A video transmitter, a radio receiver and the tail of a quadcopter all rest on this floor plate, which also holds down two arm roots. Take the aircraft's centre as datum, y aft. M3 screws pass at (±15.25, 15.25) for the main boards, at (±12, 42.3) and (±12.5, 103.7) for 5 mm posts, and at (±15.25, 59.75) and (±15.25, 90.25) for the transmitter. The arms' M3 screws arrive from below at (±13.1, 25.5) and (±22.9, 32.4) and must find a fixed thread. The outer one takes about 250 N at full thrust. The receiver, 12 x 16 mm, is taped down around y = 102. Heat pads touch the plate from x = ±10.3 to ±19.3 up to y = 11.5, with an air passage between them. The next plate starts at y = 0. 5,000 a year.

Clinch nuts give the fixed threads, and they need an alloy that flows into their undercut, so the plate is 2 mm 6061-T6, routed. It also carries heat away from the pads. The front end is forked round a 20 mm wide notch for air, and lobes reach over the arm roots to back the outer screws.

Windows save mass wherever nothing rests. Behind the arms the window is only 13 mm wide: at 21 mm it would cut into the post holes, whose inner edges lie 10.4 mm from the centreline. Under the transmitter two windows do open to 21 mm and still leave 3.1 mm beside its screw holes. They end at y = 89, so the receiver's tape has solid metal. Bridges of 4 mm tie the two sides together. The plate is 39 mm wide at the transmitter, which leaves 2.6 mm outside those holes.

The model, in FreeCAD:

```python
"""Rear deck."""

import math
import FreeCAD as App
import Part
from FreeCAD import Vector

DECK_T = 2
MOTOR_X, MOTOR_Y, ARM_ANGLE = 113, 95.5, 35
CORNERS = {"front left": (1, -1), "front right": (-1, -1), "rear right": (-1, 1), "rear left": (1, 1)}
M3_CLEAR = 3.2
PRESS_NUT_HOLE = 4.2
ARM_SCREWS = (-110, -122)  # along the arm from the motor
STACK_PITCH = 30.5  # 30.5 x 30.5 board pattern
STANDOFFS = [(17.5, -83), (12, -42.3), (12, 42.3), (12.5, 103.7)]
LOBE = [(19.5, 11, 20), (22.5, 20, 20), (30.5, 30, 2.5)]  # over each arm root
DECK_GAP, DECK_WAIST, CENTRE_WINDOW = 0.1, 19.5, (20, 26, 5)  # half of the window is this plate's notch, the next plate has the other half; it airs the main boards
DECK_FORK = [(CENTRE_WINDOW[0] / 2, CENTRE_WINDOW[1] / 2, CENTRE_WINDOW[2]), (CENTRE_WINDOW[0] / 2, DECK_GAP, 0), (DECK_WAIST, DECK_GAP, 0)]
REAR_DECK_HALF = [*DECK_FORK, *LOBE, (18.2, 47.5, 6), (19.5, 56, 6), (19.5, 94, 5), (16.7, 98, 5), (16.7, 110, 4)]
DECK_WINDOW_R = 3
REAR_DECK_WINDOWS = [(41, 13, 16), (63, 21, 20), (83, 21, 12)]
VTX_Y = 75


def outline(corners):
    """A face of straights and arcs through corners (x, y, radius)."""
    points, bends = [Vector(x, y, 0) for x, y, _ in corners], []
    for k, (point, (_, _, radius)) in enumerate(zip(points, corners)):
        before, after = (points[k - 1] - point).normalize(), (points[(k + 1) % len(points)] - point).normalize()
        half_angle = before.getAngle(after) / 2
        reach = radius / math.tan(half_angle)
        middle = point + (before + after).normalize() * (radius / math.sin(half_angle) - radius)
        bends.append((point + before * reach, middle, point + after * reach))
    edges = []
    for (start, middle, end), following in zip(bends, [*bends[1:], bends[0]]):
        if (start - end).Length > 1e-6:
            edges.append(Part.Arc(start, middle, end).toShape())
        if (following[0] - end).Length > 1e-6:
            edges.append(Part.LineSegment(end, following[0]).toShape())
    return Part.Face(Part.Wire(edges))


def flipped(corners):
    return [(-x, y, r) for x, y, r in corners[::-1]]


def both_sides(half):
    return half + flipped(half)


def left_right(points):
    return [(side * x, y) for x, y in points for side in (1, -1)]


def square(pitch, y=0):
    return left_right([(pitch / 2, y - pitch / 2), (pitch / 2, y + pitch / 2)])


def arm_place(corner):
    """Origin on the motor's axis, x outward along the arm."""
    sx, sy = CORNERS[corner]
    angle = sy * (ARM_ANGLE if sx > 0 else 180 - ARM_ANGLE)
    return App.Placement(Vector(sx * MOTOR_X, sy * MOTOR_Y, 0), App.Rotation(Vector(0, 0, 1), angle))


def arm_screws(end):
    points = [arm_place(c).multVec(Vector(s, 0, 0)) for c, (_, sy) in CORNERS.items() if sy == end for s in ARM_SCREWS]
    return [(p.x, p.y) for p in points]


def deck_screws(end):
    return [(x, y) for x, y in left_right(STANDOFFS) + square(STACK_PITCH) if y * end > 0]


def deck_windows(windows):
    return [
        outline(both_sides([(width / 2, y - length / 2, DECK_WINDOW_R), (width / 2, y + length / 2, DECK_WINDOW_R)]))
        for y, width, length in windows
    ]


def holes(points, radius):
    return [Part.makeCylinder(radius, DECK_T, Vector(x, y, 0)) for x, y in points]


deck = outline(both_sides(REAR_DECK_HALF)).extrude(Vector(0, 0, DECK_T))
deck = deck.cut([window.extrude(Vector(0, 0, DECK_T)) for window in deck_windows(REAR_DECK_WINDOWS)])
deck = deck.cut(holes(deck_screws(1) + square(STACK_PITCH, VTX_Y), M3_CLEAR / 2))
deck = deck.cut(holes(arm_screws(1), PRESS_NUT_HOLE / 2))

result = deck
Part.show(result)
```
